- Keeps two ball bushings apart in one bore, so that they cannot creep inward.
- Bore: 28.575 mm, straight through.
- Space between the bushings' end faces when both lie against their outer retaining rings: 42.0 mm.
- Each bushing has a hardened sleeve, whose flat end reaches from 23 to 27.6 mm diameter. Inside 23 mm is a light side ring that must not be pressed.
- A 15.86 mm shaft runs through the middle and must never touch.
- Load: only the drag of the bushings along the shaft.
- The bushings must not be squeezed between the rings.
- 2,000 a year.

With only bushing drag to carry, a thin aluminium tube is enough. It is skimmed and parted from stock tube, then faced to length.

The length is 41.68 mm, which leaves 0.3 mm of play, so the retaining rings can always snap in and the bushings are never squeezed. The outside is 28.3 mm and slides freely into the 28.575 mm bore. The inside is 25.4 mm: it presses only on the hardened sleeve, outside the 23 mm side ring, and stands 4.8 mm clear of the shaft. The outer edges are broken by 0.3 mm, so they do not scrape the bore on the way in.

The model, in CadQuery:

```python
"""Bushing spacer."""

import cadquery as cq

INCH = 25.4
EDGE = 0.3  # broken edge
BUSHING_L = 1.5 * INCH
BUSHING_Z = 4.5
REAR_SEAL_DEPTH, FRONT_SEAL_DEPTH = 2.5, 0.5  # how deep a shaft seal lies in each end of the bore; BUSHING_Z counts from its outer face
SPACER_D, SPACER_ID, SPACER_PLAY = 28.3, 1 * INCH, 0.3
BODY_L = 5.125 * INCH
SPACER_L = BODY_L - REAR_SEAL_DEPTH - FRONT_SEAL_DEPTH - 2 * (BUSHING_Z + BUSHING_L) - SPACER_PLAY

result = (
    cq.Workplane("XY")
    .circle(SPACER_D / 2)
    .extrude(SPACER_L)
    .edges("%CIRCLE")
    .chamfer(EDGE)
    .faces(">Z")
    .workplane(origin=(0, 0, 0))
    .hole(SPACER_ID)
)
```
